We need the body of a mower's driven front wheel, 200,000 a year at two per machine. Positions count outward from its middle plane. It turns on a fixed 12.7 mm axle that reaches from -45 to 17.5 mm. A steel pinion drives it from inside: 14 teeth, module 2, 20 degrees, profile shift 0.3, its axis 42 mm from the axle and its teeth from -18 to -6 mm. The rubber tyre is 203 mm outside, 157 mm inside when relaxed and 44 mm wide at its seat. A fixed dust cover closes the inner side; its floor lies at -24.2 mm and its rim, 73 to 75.2 mm in radius, reaches in to -18 mm. Outside, a hubcap of 72 mm radius seats at 12 mm, and four hooks at 45 degrees to the cross catch at -2.2 mm. The wheel carries 100 N, 300 N on bumps, and pulls up to 80 N at the tread, in wet grass and grit.

Rim, hub and ring gear come out of one mould in polypropylene, which needs no corrosion protection and keeps a part made 200,000 times a year cheap.

The ring has 56 teeth, since 56 minus 14 at module 2 gives the 42 mm centre distance. The 80 N at the tread becomes 80 x 101.5 / 56 = 145 N on a tooth. At the tip, 4.5 mm from a root about 5 mm thick and 12 mm wide, that is roughly 13 MPa, which polypropylene can take. The teeth run from -18 to -2 mm with draft.

A 3 mm web joins hub and rim, and eight ribs on its outer side stiffen it and seat the hubcap at 12 mm. Four windows in the web take the hooks. The rim is 162 mm across with a 1.5 mm high ridge that the stretched tyre grips. The hub is 41 mm long, and its 13 mm bore is drilled after moulding, so it has no draft.

CAD program (FreeCAD, mm):

```python
"""Front wheel."""

import FreeCAD as App
import Part
from FreeCAD import Vector
from math import acos, cos, degrees, pi, radians, sin, tan


def polar(r, angle, z=0):
    return Vector(r * cos(radians(angle)), r * sin(radians(angle)), z)


def turned(*corners):
    """A solid of revolution about z through corners (r, z)."""
    points = [Vector(r, 0, z) for r, z in corners]
    face = Part.Face(Part.makePolygon(points + points[:1]))
    return face.revolve(Vector(0, 0, 0), Vector(0, 0, 1), 360)


def teeth(m, z, shift, backlash, tip=1, root=1.25, grow=0, at=0):
    """The outline at height at of 20 degree involute teeth, one of them on the x axis."""
    pitch_r = m * z / 2
    pressure = radians(20)
    base, low, high = pitch_r * cos(pressure), pitch_r + m * (shift - root) + grow, pitch_r + m * (shift + tip) + grow
    half = (pi / 2 + 2 * shift * tan(pressure)) / z + (grow - backlash / 2) / pitch_r + tan(pressure) - pressure
    flank = [(r, degrees(half - (tan(acos(base / r)) - acos(base / r)))) for r in (low, (low + high) / 2, high)]
    points = []
    for k in range(z):
        middle = 360 * k / z
        points += [polar(r, middle - angle, at) for r, angle in flank]
        points += [polar(r, middle + angle, at) for r, angle in reversed(flank)]
    edges = []
    for i in range(0, len(points), 3):
        start, mid, end = points[i:i + 3]
        edges.append(Part.Arc(start, mid, end).toShape())
        edges.append(Part.LineSegment(end, points[(i + 3) % len(points)]).toShape())
    return Part.Wire(edges)


SIDE = 200
TRACK = 261
WHEEL_RING = dict(m=2, z=56, shift=0.3, backlash=-0.25)
PLATE_T = 3
ARM_GAP = 3
ARM_T = 8
ARM_Y = SIDE + PLATE_T + ARM_GAP
LEVER_Y = ARM_Y + ARM_T
AXLE_Y = LEVER_Y + 2
AXLE_D = 12.7
AXLE_L = 62.5
HUB_BORE = AXLE_D + 0.3
HUB_OUT = AXLE_Y + AXLE_L - TRACK - 0.2
RIM_RIDGE = 1.5


def rim_face(r, half):
    return [(r - 0.4, half), (r, 3), (r + RIM_RIDGE, 1.5), (r + RIM_RIDGE, -1.5), (r, -3), (r - 0.4, -half)]


FRONT_RIM, RING_Z, WEB_Z, CAP_R, CAP_SEAT, CAP_LEGS, FRONT_HALF = 81, -18, -2, 72, 12, 4, 24

wheel = turned(
    (0, -FRONT_HALF), (9.6, -FRONT_HALF), (10, WEB_Z), (FRONT_RIM - 3.6, WEB_Z), (FRONT_RIM - 3, -22),
    *rim_face(FRONT_RIM, 22)[::-1],
    (FRONT_RIM - 3.2, 22), (FRONT_RIM - 3.6, 1), (10, 1), (9.7, HUB_OUT), (0, HUB_OUT),
)
wheel = wheel.fuse(turned((0, RING_Z), (61.6, RING_Z), (61.9, WEB_Z), (0, WEB_Z)))

# the ring's teeth, with draft
sections = [teeth(**WHEEL_RING, tip=1.3, root=0.95, grow=grow, at=z) for z, grow in ((RING_Z, 0.16), (WEB_Z, 0))]
wheel = wheel.cut(Part.makeLoft(sections, True, True))
wheel = wheel.fuse(turned((0, RING_Z - 1), (9.69, RING_Z - 1), (10, WEB_Z), (0, WEB_Z)))

# the ribs' ends are buried in the hub and the rim
rib_low = 2.4 / 2
rib_high = rib_low - CAP_SEAT * tan(radians(1))
rib_x = 44 - 70 / 2
rib = Part.Face(Part.makePolygon([
    Vector(rib_x, -rib_low, 0),
    Vector(rib_x, rib_low, 0),
    Vector(rib_x, rib_high, CAP_SEAT),
    Vector(rib_x, -rib_high, CAP_SEAT),
    Vector(rib_x, -rib_low, 0),
])).extrude(Vector(70, 0, 0))
ribs = [
    rib.rotated(Vector(0, 0, 0), Vector(0, 0, 1), 22.5 + 360 * k / (2 * CAP_LEGS))
    for k in range(2 * CAP_LEGS)
]
wheel = wheel.multiFuse(ribs)

slot = Part.makeBox(5, 12, 8, Vector(CAP_R - 2.4 - 5 / 2, -12 / 2, -8 / 2))
for k in range(CAP_LEGS):
    wheel = wheel.cut(slot.rotated(Vector(0, 0, 0), Vector(0, 0, 1), 45 + 360 * k / CAP_LEGS))
wheel = wheel.cut(Part.makeCylinder(HUB_BORE / 2, 4 * FRONT_HALF, Vector(0, 0, -2 * FRONT_HALF)))

result = wheel
Part.show(result)
```
